Sample racks in an analyzer have sockets for 16 mm tubes. A needle comes down on the socket's centre, so a 13 mm tube must not lean or stand off to one side. Design an adapter that the user drops into a socket by hand.

- Socket: 16.3 mm bore at its floor, widening upward by 0.55° a side; 38 mm deep. The floor has a round hole of about 11.6 mm, through which the tube's end passes.
- The socket's side has an upright slot 6 mm wide, from 8 mm above the floor to the top. A reader must see the tube's barcode through it.
- Tubes: 13 mm across, 75 to 100 mm long.
- Washed by hand; may meet serum and disinfectant.
- Nine per machine, 5,400 a year.

The socket already tapers, so the adapter takes the same taper: 16.1 mm across at the foot, widening by 0.55° a side. That leaves 0.1 mm all round over the whole depth, and it is also the draft the mould needs.

The bore starts at 13.3 mm and tapers alike, which keeps the wall at an even 1.4 mm. The tube is held closest at the foot and has about 0.5 mm a side at the top.

The foot is open. Its rim rests on the socket's floor around the hole, and the tube's round end passes through as a 16 mm tube's would.

A slot 6 mm wide runs the full 40 mm height and frees the barcode. Nothing keys the sleeve, so the user has to turn its slot to the socket's. It stands 2 mm above the socket.

At 5,400 a year, moulding in ABS is clearly right. The gate is opposite the slot, so both flows end at the slot's edges and leave no weld line.

The model, in FreeCAD:

```python
"""Tube sleeve. Centres a 13 mm tube in a socket; one rack is fitted with them."""

import math

import FreeCAD as App
import Part
from FreeCAD import Vector

SOCKET_BORE = 16.3
SLEEVE_BORE = 13.3
SLEEVE_H = 40
TUBE_SLOT = 6


def drafted(r, z0, z1, draft):
    """The solid on a disc at z0 that narrows by the draft on its way to z1; a negative draft widens it."""
    r1 = r - (z1 - z0) * math.tan(math.radians(draft))
    return Part.makeCone(r, r1, z1 - z0, Vector(0, 0, z0))


def reading_slot(r, width, z0, z1):
    x0, x1 = r - 3, r + 3.5
    y0 = width / 2
    y1 = y0 + (z1 - z0) * math.tan(math.radians(0.55))
    profile = Part.makePolygon([
        Vector(x0, -y0, z0),
        Vector(x0, y0, z0),
        Vector(x0, y1, z1),
        Vector(x0, -y1, z1),
        Vector(x0, -y0, z0),
    ])
    return Part.Face(profile).extrude(Vector(x1 - x0, 0, 0))


def sleeve_room():
    bore = drafted(SLEEVE_BORE / 2, 0, SLEEVE_H, -0.55)
    return bore.fuse(reading_slot(SLEEVE_BORE / 2, TUBE_SLOT, 0, SLEEVE_H)).removeSplitter()


adapter = drafted(SOCKET_BORE / 2 - 0.1, 0, SLEEVE_H, -0.55)
adapter = adapter.cut(sleeve_room()).removeSplitter()

result = adapter
Part.show(result)
```
